This shaft centres the rotor of a flooded thruster motor. Propeller and magnets are both fixed to the rotor's plate, so drive torque doesn't pass through the shaft.

Distances run forward from the plate's back face:

- Rotor plate: 0 to 6.85 mm, bore 4.0 mm, to be joined permanently.
- Two plastic sleeve bearings, bore 5.0 mm: 7.0 to 14.5 mm and 30.0 to 37.5 mm.
- A retaining collar, bore 5.0 mm, sits at 37.65 to 43.65 mm and is held by a radial M3 set screw.
- Astern thrust of 18 N pulls the plate away from the bearings; the shaft must pass it to the collar.
- Speed 3,500 rpm, lubricated by sea water with some sand.
- No anode protects the rotor.
- The shaft mustn't stand out behind the plate. Free room ahead ends at 50 mm.
- Yearly need: 80.

With no torque to carry, corrosion and a true running surface decide this piece. I turn and grind it from 316 stainless, as nothing else protects it in salt water.

The running diameter is 4.9 mm, which leaves 0.1 mm in the bearings for a water film and fine sand. The aft end steps down to a 3.97 mm spigot, 6.85 mm long, so it ends level with the plate's back. The shoulder sets the plate's position, and the 0.03 mm of play leaves room for adhesive.

Astern thrust loads that bond: 18 N over π x 3.97 x 6.85 = 85 mm² is 0.2 MPa. The spigot itself sees 1.5 MPa.

The shaft is 44.15 mm long and passes 0.5 mm through the collar, so the collar has full support. It stays plain there, because the collar is set by feel for end play. A 0.3 mm chamfer on the front end protects the plastic bearings during assembly.

The part in CadQuery (millimetres):

```python
"""Rotor shaft."""

import cadquery as cq

WEB = (5, 8)
TUBE_END = -19.5
SHAFT_D, SHAFT_PLAY, SPIGOT_D, SPIGOT_PLAY = 5, 0.1, 4, 0.03
BUSH_FLANGE_T = 1.5
END_PLAY = 0.3
COLLAR_L = 6
ROTOR_BACK = -28
CHAMFER = 0.3
ROTOR_FACE, COLLAR_Z = TUBE_END - BUSH_FLANGE_T - END_PLAY / 2, WEB[1] + BUSH_FLANGE_T + END_PLAY / 2
SHAFT_L = COLLAR_Z + COLLAR_L + 0.5 - ROTOR_BACK


def turned(profile):
    """A round piece about z from its half section (r, z)."""
    return cq.Workplane("XZ").polyline(profile).close().revolve(360, (0, 0), (0, 1))


ROTOR_L = ROTOR_FACE - ROTOR_BACK
SHAFT_PROFILE = [((SPIGOT_D - SPIGOT_PLAY) / 2 - CHAMFER, 0), ((SPIGOT_D - SPIGOT_PLAY) / 2, 2 * CHAMFER), ((SPIGOT_D - SPIGOT_PLAY) / 2, ROTOR_L),
                 ((SHAFT_D - SHAFT_PLAY) / 2, ROTOR_L), ((SHAFT_D - SHAFT_PLAY) / 2, SHAFT_L - CHAMFER), ((SHAFT_D - SHAFT_PLAY) / 2 - CHAMFER, SHAFT_L)]

result = turned([(0, 0), *SHAFT_PROFILE, (0, SHAFT_L)])
```
